The middle of a guided cart's top needs a removable cover. The coupling to a trolley works through it. x is from the cart's front panel, y from the centreline, z from the floor.

- Cart sides end at z = 198, in flanges from y ±207 to ±235. Four M4 standoffs at x 490.5 and 819.5, y ±218, end at z = 218. Parts below reach 217.
- Neighbouring covers end at x 469.5 and begin at 840.5. They are 462 wide, with their tops at z = 220. Seam strips will be welded under both joints.
- Through it pass a 30 pin at x 670, and two 40 studs at x 530 and 750, all at y = 0. They stay in the cart when the cover comes off.
- A light switch looks up at x 670, y 132.
- It carries a 22 mm stop button at x 700, y -195, and an optical unit with M4 screws at x 786, y -186 and -126, and a 15 plug at x 782, y -156.
- 200 a year, indoors.

This is a cover with many openings and no coupling load, so 2 mm DC01, laser-cut and folded, does the job. The seam strips are welded on before powder coating.

It is 369 long, which leaves 1 mm to each neighbour, and 462 wide. The two long sides fold down 22 and end at the cart's sides, which closes the gap there and stiffens the sheet. The ends stay open, since they meet other covers over the seam strips.

The pin gets a 33 hole and the studs get 43. That 1.5 all round lets the cover lift straight off over them, once both neighbouring covers are off: the seam strips are 24 wide and reach 11 under each of those. The stop button has the standard 22.3 hole, the optical unit's plug has 16, and the light switch looks through 12. Four 4.5 holes match the standoffs. Cut edges on the outline are broken by 0.3.

The part in CadQuery (millimetres):

```python
"""Middle lid. x and y are the cart's; z = 0 is the top of the cart's sides, 198 above the floor."""

import cadquery as cq

CLEAR = {3: 3.4, 4: 4.5, 5: 5.5, 6: 6.6, 8: 9, 10: 11}  # clearance holes


def grid(us, vs):
    """Every pair of two rows of values."""
    return [(u, v) for u in us for v in vs]


def both(value):
    return (-value, value)


BODY_L = 1550
LID_T = 2
EDGE_BREAK = 0.3  # brushed onto the cut edges of large sheet pieces that a hand meets
LEDGE_L = 64
PANEL_HOLE = 22.3
LEAD_HOLE = 12
LID_HALF, LID_RISE = 231, 20
LID_SPANS = [(LEDGE_L + 1, 469.5), (470.5, 839.5), (840.5, BODY_L)]
LID_SCREW_IN, LID_SCREW_Y = 20, 218
LID_SCREWS = [grid((a + LID_SCREW_IN, b - LID_SCREW_IN), both(LID_SCREW_Y)) for a, b in LID_SPANS]
SIDE_STOP_AT = (700, -195)  # its contacts pass the side's flange
LINK_AT = (786, -156)
LINK_SCREWS, LINK_LEAD = [(0, y) for y in both(30)], (-4, 0)
PLUG_D = 15
STUDS = [(530, 0), (750, 0)]
STUD_D = 40
PIN_X = 670
PIN_D = 30
HITCH_AT = (PIN_X, 132)


def bar(xs, half, top, radius):
    """A block on z = 0 with its long top edges rounded."""
    return (
        cq.Workplane("XY", origin=(sum(xs) / 2, 0, 0))
        .box(xs[1] - xs[0], 2 * half, top, centered=(True, True, False))
        .edges("|X and >Z")
        .fillet(radius)
    )


def under_link(spots):
    return [(LINK_AT[0] + x, LINK_AT[1] + y) for x, y in spots]


# a top with both sides folded down, with an inside radius of one thickness
span = LID_SPANS[1]
piece = bar(span, LID_HALF, LID_RISE + LID_T, 2 * LID_T).cut(bar(span, LID_HALF - LID_T, LID_RISE, LID_T))

# the rims of the sheet's two skins, without the short edges across the feet
piece = piece.edges("(<X or >X or <Z) exc (<Z and |Y)").chamfer(EDGE_BREAK)

holes = [
    (LID_SCREWS[1], CLEAR[4]),
    ([(PIN_X, 0)], PIN_D + 3),
    (STUDS, STUD_D + 3),
    ([SIDE_STOP_AT], PANEL_HOLE),
    (under_link(LINK_SCREWS), CLEAR[4]),
    (under_link([LINK_LEAD]), PLUG_D + 1),
    ([HITCH_AT], LEAD_HOLE),
]
for spots, d in holes:
    piece = piece.cut(cq.Workplane("XY", origin=(0, 0, LID_RISE)).pushPoints(spots).circle(d / 2).extrude(LID_T))

result = piece
```
